On a sewer crawler's lift, two arms keep the camera head level. One of these pins joins each arm to the head block, and the arm swings 67° on it. Distances are from the block's side.

- Block: a 5 mm bore, 3 deep, then an M4 thread down to 9.5.
- Arm: 3 mm sheet with a 5 mm polymer bush, whose 0.9 mm flange faces the block. It needs 0.5 mm of end play, as the sheet's thickness varies.
- Load: about 900 N across the pin, when something presses on the tip of the laser boom with the lift at its top.
- Room: 16 mm outwards, or the pin meets the wall of the smallest pipe.
- Wet sewage; removed in the van with a screwdriver.
- 300 a year.

The thread must not be bent, so the 4.96 mm journal runs on 3 mm into the block's bore and takes the load there. With the arm at the outer end of its play, the lever is 2.9 mm: 900 x 2.9 / 12 mm³ = 218 MPa at the block's side. That is near the yield of 303, so a hard knock may bend a pin, which is cheap to change. In return 303 stands the sewage and turns cleanly.

The journal stands out 4.4 mm: 3 for the arm, 0.9 for the flange and 0.5 of play. A 3 mm neck separates it from the M4 thread, so the shoulder seats fully.

The head is 11 mm across, enough to keep the arm on, and ends at 15.5 mm. It has a shallow groove round it and a 1.6 mm screwdriver slot.

The model, in CadQuery:

```python
"""Head pivot pin. z = 0 is the block's side."""

import cadquery as cq

LEAD_IN = 0.4
UPPER_T = 3
PIVOT_D = 5
BUSH_FLANGE = 0.9
END_PLAY = 0.5
BLOCK_SUNK = 3
UPPER_JOURNAL = UPPER_T + BUSH_FLANGE + END_PLAY

HEAD_PIN_THREAD = (-BLOCK_SUNK - 1.5, -BLOCK_SUNK - 6.5)

r, journal, (start, tip) = PIVOT_D / 2 - 0.02, UPPER_JOURNAL, HEAD_PIN_THREAD
pin = (
    cq.Workplane("XZ")
    .polyline([
        (0, tip), (2 - LEAD_IN, tip), (2, tip + LEAD_IN), (2, start),
        (1.5, start), (1.5, -BLOCK_SUNK), (r, -BLOCK_SUNK), (r, journal),
        (5.5 - 0.3, journal), (5.5, journal + 0.3), (5.5, 11),
        (4.8, 11), (4.8, 12), (5.5, 12),
        (5.5, 15.5 - 1), (5.5 - 1, 15.5), (0, 15.5),
    ])
    .close()
    .revolve(360, (0, 0), (0, 1))
)
slot = cq.Workplane("XY").workplane(offset=13.5).rect(12, 1.6).extrude(2)
pin = pin.cut(slot)

result = pin
```
